In a servomotor's front bracket, a ball bearing takes the shaft's thrust. The retainer holds its outer ring in the seat. Datum: shaft axis and the bearing's rear face.

- Bearing: 32 mm outside; its inner ring, 20.4 mm across, turns. It stands 0.2 mm out of its boss.
- Boss: 38 mm in diameter, with M2.5 threads in small bosses at its edge, at radius 19.5 mm, at 15, 135 and 255°. The screw heads are 4.7 mm wide and 1.3 mm high.
- The screws are tightened from behind with the rotor, 33 mm in diameter, already in place.
- Room: a pocket 52 mm in diameter; the winding begins 3.4 mm behind the bearing at the screws.
- Thrust: 88 N towards the rear.
- 20,000 a year.

A flat ring with three ears does this job, so it is stamped from S355 in one die and zinc plated.

The 28.5 mm bore overlaps the outer ring by 1.75 mm and stays well clear of the inner ring. The ring is 37 mm across. Its 7.4 mm ears put the screws at 19.5 mm, where the heads begin at 17.15 mm, outside the rotor's 16.5 mm. A driver therefore passes the rotor.

At 1.5 mm thick, plate and heads take up 2.8 mm of the 3.4 mm before the winding. Because the bearing stands 0.2 mm proud, the plate bears on it first and the screws bow it towards the boss, so the clamping doesn't depend on two faces lying level. The thrust adds 88 / 3 = 29 N to each screw. Radii of 2 mm ease the corners between ring and ears, and the 2.7 mm holes clear the M2.5 screws.

The model, in CadQuery:

```python
"""Bearing retainer. Clamps the front bearing's outer ring. Its ears reach out beyond the rotor, so that a driver passes."""

import math

import cadquery as cq

RETAINER_D, RETAINER_BORE, RETAINER_T, RETAINER_EAR_D, RETAINER_HOLE = 37, 28.5, 1.5, 7.4, 2.7
RETAINER_SCREWS = (15, 135, 255)
RETAINER_R = 19.5

ears = (
    cq.Workplane("XY")
    .polarArray(RETAINER_R, RETAINER_SCREWS[0], 360, len(RETAINER_SCREWS))
    .circle(RETAINER_EAR_D / 2)
    .extrude(RETAINER_T)
)

# The disc's seam is turned into the first ear, clear of the fillets
retainer = (
    cq.Workplane("XY")
    .circle(RETAINER_D / 2)
    .extrude(RETAINER_T)
    .rotate((0, 0, 0), (0, 0, 1), RETAINER_SCREWS[0])
    .union(ears)
)
retainer = (
    retainer.edges("|Z")
    .filter(lambda e: abs(math.hypot(e.Center().x, e.Center().y) - RETAINER_D / 2) < 0.01)
    .fillet(2)
)
retainer = (
    retainer.faces(">Z")
    .workplane(origin=(0, 0, 0))
    .hole(RETAINER_BORE)
    .polarArray(RETAINER_R, RETAINER_SCREWS[0], 360, len(RETAINER_SCREWS))
    .hole(RETAINER_HOLE)
)

result = retainer
```
